A heavy welding-current socket has to be held inside a hollow steel pedestal, behind a 60 mm hole in its wall, so that the cell's plug reaches it from outside.

The hole's axis is 59 mm above the steel floor plate. The socket's flange must seat 44 mm inside the wall's inner face. Behind the flange its body is 30 mm across; the flange is 56 mm across, with two M5 screws 44 mm apart on a level line through the axis. The socket arrives with its 185 mm² cable already made up, and the lug at the far end is 36 mm wide. The floor plate has a cable window that begins 64 mm from the wall.

Allow 500 N along the axis when someone pushes the plug home. The socket has its own insulation. 120 a year.

An upright plate welded to the floor does this without a fold: 60 mm wide, 80 mm high, laser-cut from 6.35 mm S235. It fits on the strip of floor between the wall and the window.

The main choice is an open fork instead of a round hole. The socket's body needs 31 mm, and a closed hole of that size would stop the 36 mm lug. With the slot open at the top, the cable is laid in from above and the socket is then screwed on.

The prongs are 14.5 mm wide, with an M5 thread in each, 22 mm from the axis. They rise 21 mm above the axis, so the screws have metal all round them.

A push of 500 N acts 59 mm above the floor. That makes 30 N·m at the foot, or about 73 MPa across the 60 × 6.35 mm section, which S235 takes without bending for good.

The model, in OpenSCAD:

```openscad
// Socket bracket. Its origin lies on the axis of the 60 mm hole in the wall, in the plate's face
// away from that wall; y points up, and z toward the wall. The fork is open, so that the cable's
// lug passes.

$fn = 96;

plate_6 = 6.35;
plate_16 = 15.88;
tube_h = 100;
base_z = plate_16 + tube_h;
sole_z = base_z + plate_16;
entry_z = 191 - sole_z;
bracket_w = 60;
bracket_h = 80;
return_hole = 31;
return_screws = [[-22, 0], [22, 0]];

module bracket() {
    linear_extrude(plate_6)
        difference() {
            translate([-bracket_w / 2, -entry_z])
                square([bracket_w, bracket_h]);
            hull()
                for (y = [0, bracket_h])
                    translate([0, y])
                        circle(d = return_hole);
            for (p = return_screws)
                translate(p)
                    circle(d = 5);
        }
}

bracket();
```
